When no tanker is connected, a cap keeps dirt out of an acid hose socket and drips in. The driver fits and removes it with thick gloves. Depths run inward from the socket's mouth.
- Socket: 68 outside, bore 52. It lies level. Two half-round key grooves, 3 deep, run 32 in from the mouth along the upper half of the bore.
- Eight 10 mm balls, centres 13 deep on a 58 mm circle, lock whatever is plugged in. They reach in to a 48 mm circle, and move outward while a sleeve round the mouth is pushed back. Their holes go through the socket's wall and are 9.5 wide at the bore.
- That sleeve has a 73 mm bore and stands 5 mm in front of the mouth.
- A fixed valve stem begins 24 deep and the movable valve sleeve 28 deep; neither may be touched, or the socket could open.
- During deliveries the cap is parked in a 52.5 mm hole in a shelf.
- Wet with hydrofluoric or hydrochloric acid or peroxide. Only hand forces act.
- 60 a year.

The balls that hold the hose can hold the cap too, so it needs no thread or chain. I turn it in one piece from PVDF, which stands all three chemicals and is hard enough for the balls to bear on.

The nose is 51.8 in diameter and 22 long, so it ends 2 mm before the stem and cannot open the valve. Its end has a 1 x 1 mm chamfer to find the bore; a taper over 3 mm would cut into the seal's groove. The ball groove is 8 wide with a 47 mm root, centred 13 from the shoulder. At the nose's surface a 10 mm ball is 7.85 wide, so it drops in with little play and stays 0.5 clear of the root.

The head is 68 across, like the socket, and passes inside the sleeve's 73 mm bore. It stands 22 mm out, with a groove 6 wide and 4 deep round its middle for gloved fingers. Its shoulder rests on the shelf when parked.

A plain nose would not keep drips in. It has 0.2 mm play, so acid left in the bore would run past it, and out through the lower ball holes and the mouth. So the nose has a groove with a 49.5 mm root, from 18.5 to 20.6 mm from the shoulder, for a 48 x 1.5 O-ring of FFKM. The ring seals inward of the ball holes, which end 17.75 deep, and is squeezed by 0.25 mm. Only the key grooves pass it, and they lie above where drips gather.

The ring slides across the ball holes and along the key grooves each time the cap is fitted or removed. I ask the socket's designer to round the edges of both in the bore by 0.3 mm, or they will nick it. On the nose the ring is 52.5 mm across, and would scrape through the shelf's hole, so I ask the shelf's designer to open that hole to 53 mm. The model below shows the cap without its ring, and does not show the socket or the shelf.

CAD program (build123d, mm):

```python
"""Socket cap."""

from build123d import *

SOCKET_D = 68
SOCKET_BORE = 52
BALL_AT = 13
CAP_NOSE, CAP_HEAD, CAP_GROOVE, CAP_GRIP = 22, 22, (47, 8), (60, 6)  # the balls lock in its groove
CAP_SEAL, CAP_SEAL_AT = (49.5, 2.1), 19.55  # groove for a 48 x 1.5 O-ring, which seals inward of the ball holes
PLAY = 0.2
CUT = Mode.SUBTRACT


def turned(*profile, mode=Mode.ADD):
    """A profile of (diameter, z) revolved about z."""
    with BuildSketch(Plane.XZ) as section:
        Polygon(*[(d / 2, z) for d, z in profile], align=None)
    revolve(section.sketch, Axis.Z, mode=mode)


def neck(root, past, start, end):
    """A square groove that is turned from one diameter to another."""
    turned((root, start), (past, start), (past, end), (root, end), mode=CUT)


def cap_grooves():
    return [(root, z - w / 2, z + w / 2) for (root, w), z in ((CAP_GROOVE, BALL_AT), (CAP_SEAL, CAP_SEAL_AT), (CAP_GRIP, -CAP_HEAD / 2))]


nose = SOCKET_BORE - PLAY
with BuildPart() as cap:  # its nose stops short of the stem, so that the socket stays shut
    turned((0, -CAP_HEAD), (SOCKET_D - 6, -CAP_HEAD), (SOCKET_D, 3 - CAP_HEAD), (SOCKET_D, 0), (nose, 0), (nose, CAP_NOSE - 1), (nose - 2, CAP_NOSE), (0, CAP_NOSE))
    for root, start, end in cap_grooves():
        neck(root, SOCKET_D, start, end)

result = cap.part
```
